Four of these hold a loop antenna above each end deck of a small space rover. The loop is 2 mm bronze wire, its centre 7 mm above the deck's outer face, and it must come off together with the deck. At each post the deck, a 0.8 mm circuit board, has a plated hole of 1.7 mm; under it is a pocket 3.2 mm wide and 2 mm deep. Keep within a 6 mm circle round the hole, because cells and wires lie beyond it. Launch at 60 g can put 3 N sideways on a post at the wire's height. The yearly need is 16, for use from -50 to 80 °C in vacuum.

A plated hole and a bronze wire suggest solder at both ends, so the post is of brass C360, turned and then slotted, with a gold finish.

A peg of 1.6 mm diameter goes through the 1.7 mm hole and leaves a thin gap for solder. It is 1.8 mm long and ends 1 mm below the board, inside the pocket. The 3.6 mm body forms a shoulder on the deck and sets the height.

The slot across the top is 2.1 mm wide with a round floor, so the wire drops in from above and rests with its centre at about 7 mm. The body ends at 8.2 mm, just above the wire, with 0.75 mm of metal on each side of it.

The weakest section is the peg: 3 N × 7 mm / 0.40 mm³ = 52 MPa, well within brass.

The part in CadQuery (millimetres):

```python
"""Antenna post. It is soldered into a plated hole of the deck, and the loop into its slot; so the antenna comes off with the deck."""

import cadquery as cq

LOOP_RISE = 7
MAST_D, MAST_H, MAST_SLOT = 3.6, 8.2, 2.1
MAST_PEG_D = 1.6
MAST_PEG_L = 1.8
EDGE = 0.3  # lead-in chamfers


def half_section(points):
    """The section of a turned piece, from (radius, z)."""
    return cq.Workplane("XZ").polyline(points).close()


MAST_FOOT = [(MAST_PEG_D / 2 - EDGE, -MAST_PEG_L), (MAST_PEG_D / 2, EDGE - MAST_PEG_L), (MAST_PEG_D / 2, 0), (MAST_D / 2, 0)]

post = half_section([(0, -MAST_PEG_L), *MAST_FOOT, (MAST_D / 2, MAST_H), (0, MAST_H)]).revolve(360, (0, 0, 0), (0, 1, 0))
slot = (
    cq.Workplane("XZ")
    .center(0, LOOP_RISE + MAST_D / 2)
    .slot2D(MAST_D + MAST_SLOT, MAST_SLOT, 90)
    .extrude(MAST_D, both=True)
)

result = post.cut(slot)
```
